Each leg of a walking toy is swung by an eccentric on the end of a cross shaft. It also serves as that shaft's bearing. Datum: the gearbox's middle plane, x outward, and the shaft's axis.

- Shaft: steel hexagon, 3 mm across flats, with a clip at x 20.4 to hold the eccentric on.
- Gearbox plate: steel, x 13 to 13.6, with a round hole of 5.7 mm.
- A spring of 5.4 mm outside presses outward with 16 N on the inner end, at x 12.6.
- Leg: a steel fork with two flat lips, 13.3 mm apart, x 14.1 to 17.1. It must be moved 3.6 mm to each side.

The fork pushes with 15 N in walking and 42 N when a child holds the leg. 83 rpm, greased, no squeak. 100,000 a year.

Two steel surfaces rub on this piece, the plate's hole and the fork's lips. Acetal runs on both with little friction and noise, and moulding gives rim, journal and hexagonal bore in one shot.

The journal is 5.6 mm as moulded, with 0.1 mm of play in the plate. With the 3.6 mm throw it reaches 6.4 mm from the rim's centre. The rim must be larger than that to leave a shoulder all round, and at 13.1 mm across it is, by 0.15 mm. It also leaves 0.2 to 0.3 mm in the fork, depending on the draft. The shoulder starts at x 13.8, so the shaft has 0.2 mm of end play at the plate.

The hexagon is 2.94 mm across flats and is pressed on. That squeeze of 0.06 mm swells the journal by about 0.04 mm, so about 0.06 mm of play is left in the plate, and it still turns freely. A solid disc 6.6 mm thick would shrink out of round, so it is cored from the outer face to a rim of about 1.6 mm and a web of 1.6 mm, with material kept round the hexagon. The gate is on the journal's end, which leaves the rim smooth.

The model, in CadQuery:

```python
"""Eccentric. The shaft's axis, x in the brief, is z here, still measured from the gearbox's middle plane; the throw is along x."""

import math
import cadquery as cq

DRAFT = 1
CORE_DRAFT = 0.6

BOX_HALF = 13
BOX_T = 0.6
END_PLAY = 0.2
THROW, ECCENTRIC_D, ECCENTRIC_HUB, ECCENTRIC_END, HEXAGON = 3.6, 13, 5.6, 20.4, 3


def post(start, end, x, d, taper):
    """A round post of diameter d at the start; taper narrows it toward the end."""
    length = abs(end - start)
    end_radius = d / 2 - length * math.tan(math.radians(taper))
    way = cq.Vector(0, 0, 1 if end > start else -1)
    return cq.Workplane(obj=cq.Solid.makeCone(d / 2, end_radius, length, cq.Vector(x, 0, start), way))


inner = BOX_HALF + BOX_T + END_PLAY
foot = BOX_HALF - 0.4

hub = cq.Workplane("XY", origin=(0, 0, foot)).circle(ECCENTRIC_HUB / 2).extrude(inner - foot)
pocket = post(ECCENTRIC_END, inner + 1.6, THROW, ECCENTRIC_D - 3.2, DRAFT).cut(
    post(ECCENTRIC_END, inner, 0, 6.4, -DRAFT)
)
socket = (
    cq.Workplane("XY", origin=(0, 0, foot))
    .polygon(6, 2 * (HEXAGON - 0.06) / math.sqrt(3))
    .extrude(ECCENTRIC_END - foot)
)

result = (
    post(inner, ECCENTRIC_END, THROW, ECCENTRIC_D + 0.1, CORE_DRAFT)
    .union(hub)
    .cut(pocket)
    .cut(socket)
)
```
